Motors leave our works with the sensor socket open, and its contacts must stay clean and untouched until the cable is plugged in. Please design a cover that goes on and comes off by hand, without tools, and survives a carton.

It fits over a collar on a flat plastic pad. The collar is 29 × 22.5 mm outside with R3.5 corners and 3 mm high; the pad is 38 × 30.2 mm, with the collar at its middle. Inside the collar the socket stands 6.5 mm above the pad and comes no nearer than 1 mm to the collar's outer faces. Above the pad there is 20 mm of room in the carton.

No load except handling; store temperatures, dry. It is thrown away after use, so it should cost next to nothing. 30,000 a year.

It must stretch over the collar and be cheap, so I mould it in soft LDPE, in one piece with no undercut.

The inside measures 28.6 × 22.1 mm just above the mouth, 0.4 less than the collar each way. The sides lean in, so at the collar's top, 3 mm up, it measures 28.5 × 22.0, 0.5 less than the collar. The wall stretches by at most 0.5 / 22.0 = 2.3% and grips all round. At the very mouth it opens to 29.2 × 22.7, so the cap finds the collar before it has to stretch.

The wall is about 1 mm thick. A rim round the mouth, 1.2 mm wide and 1 high, stiffens the edge. It lies flat on the pad and ends at least 1.65 mm inside the pad's edge, so a fingernail can't get under a plain rim. The rim therefore has a notch in its underside at the middle of one long side, 12 mm wide and 0.8 high, through the rim only and not the wall; there the rim rises to 1.8 mm, so that 1 mm is left to lift. The raised part is 14 mm wide, 1 mm more than the notch at each end, so the rim isn't thin at the steps.

The sides rise 8 mm and then close in a hipped roof, 13 mm high in all. The hollow keeps nearly its full width to 7.4 mm, so it clears the 6.5 mm socket. The sides lean 3° outside and 1.2° inside, and the mould parts at the mouth, with a step of 0.8 mm up into the notch. The notch is open below and its face at the wall is upright, so it makes no undercut.

The part in build123d (millimetres):

```python
"""Encoder cap."""

import math
from build123d import *

DRAFT = 1
CORE_DRAFT = 3
LEAD = 0.3  # lead-in chamfers
ENCODER_CAP = (31, 24.5, 4.5, 8, 5, 9)  # long, wide, corner, wall height, roof height, ridge
CAP_WALL = 1
CAP_GRIP = 0.2
NOTCH_W, NOTCH_H = 12, 0.8  # under the rim, for a fingernail


def tan(angle):
    return math.tan(math.radians(angle))


def hood(cap, wall=0):
    """A shipping cap's outside, or with its wall the inside: upright sides under a hipped roof."""
    long, wide, corner, high, roof, ridge = cap
    lean = high * tan(CORE_DRAFT) if not wall else high * tan(DRAFT)
    mouth = [(0, wall - LEAD), (2 * LEAD, wall)] if wall else [(0, 0)]
    rows = [*[(z, long - 2 * inset, wide - 2 * inset, corner - inset) for z, inset in mouth], (high - wall / 2, long - 2 * (wall + lean), wide - 2 * (wall + lean), corner - wall - lean), (high + roof - wall * 1.15, ridge + 0.6, 1.2, 0.4)]
    with BuildPart() as solid:
        for z, length, width, radius in rows:
            with BuildSketch(Plane.XY.offset(z)):
                RectangleRounded(length, width, radius)
        loft(ruled=True)
    return solid.part


cap = ENCODER_CAP
lip = 1.2

with BuildPart() as part:
    add(hood(cap))
    with BuildSketch():
        RectangleRounded(cap[0] + 2 * lip, cap[1] + 2 * lip, cap[2] + lip)
    extrude(amount=CAP_WALL)
    with Locations((0, cap[1] / 2 + lip)):  # the rim steps up over the notch
        Box(NOTCH_W + 2 * CAP_WALL, lip + CAP_WALL / 2, CAP_WALL + NOTCH_H, align=(Align.CENTER, Align.MAX, Align.MIN))
    with Locations((0, cap[1] / 2)):  # the notch ends at the wall
        Box(NOTCH_W, 2 * lip, NOTCH_H, align=(Align.CENTER, Align.MIN, Align.MIN), mode=Mode.SUBTRACT)
    add(hood(cap, CAP_WALL + CAP_GRIP), mode=Mode.SUBTRACT)

result = part.part
```
